In the elbow of a wafer robot's arm, two 6805 ball bearings sit close together on a 25 mm shaft. Their outer rings are held 2.0 apart by a shoulder in the housing. I need the piece that goes between the inner rings, which six M3 screws clamp together with up to 9 kN.

The inner rings measure 28.8 over their shoulders, and the outer rings begin at 28.9. The pair has an end play of about 0.08, which is measured for each elbow. In use it must have none, since play would show at the wafer; 0.02 beyond zero is right, and more would make the joint stiff. The arm tips the elbow with a few N m.

The place is greased, enclosed and in clean air, and must not rust. There are two elbows in a robot and 300 robots a year.

What matters here is the length. If the piece matched the 2.0 shoulder, the bearings would keep their play. I make it shorter by the measured 0.08 and 0.02 more, so 1.9. When the screws close, the inner rings are drawn toward each other until the balls are lightly loaded.

Because the play differs from pair to pair, the ring is turned from bar and then ground to its own elbow's length. Both faces must be parallel, or they would tilt the rings.

The bore is 25.1, to slide over the shaft. The outside is 28.5, which stays 0.15 inside the inner rings' edge all round and so cannot rub on the outer rings. That leaves a face of 143 mm². The full 9 kN presses on it with 63 MPa, well within what 303 stainless bears. The steel needs no coating, which would spoil the ground length.

CAD program (build123d, mm):

```python
"""Elbow spacer."""

from build123d import *

ELBOW_BEARING_ZS = (846, 855)
PRELOAD_STEP = 0.1  # each elbow and wrist spacer is ground this much shorter than the shoulder between the outer rings: its pair's measured end play, and 0.02 more
BEARINGS = {684: (4, 5.6, 9, 4), 6000: (10, 15.1, 26, 8), 6001: (12, 17.1, 28, 8), 6804: (20, 23.8, 32, 7), 6805: (25, 28.8, 37, 7)}  # bore, over the inner ring, outside, width
CUT = Mode.SUBTRACT


def make_ring(bore, outside, height):
    with BuildPart() as ring:
        with BuildSketch():
            Circle(outside / 2)
            Circle(bore / 2, mode=CUT)
        extrude(amount=height)
    return ring.part


number = 6805
low = ELBOW_BEARING_ZS[0] + PRELOAD_STEP
high = ELBOW_BEARING_ZS[1]

bore, shoulder, _, width = BEARINGS[number]

result = make_ring(bore + 0.1, shoulder - 0.3, high - low - width)
```
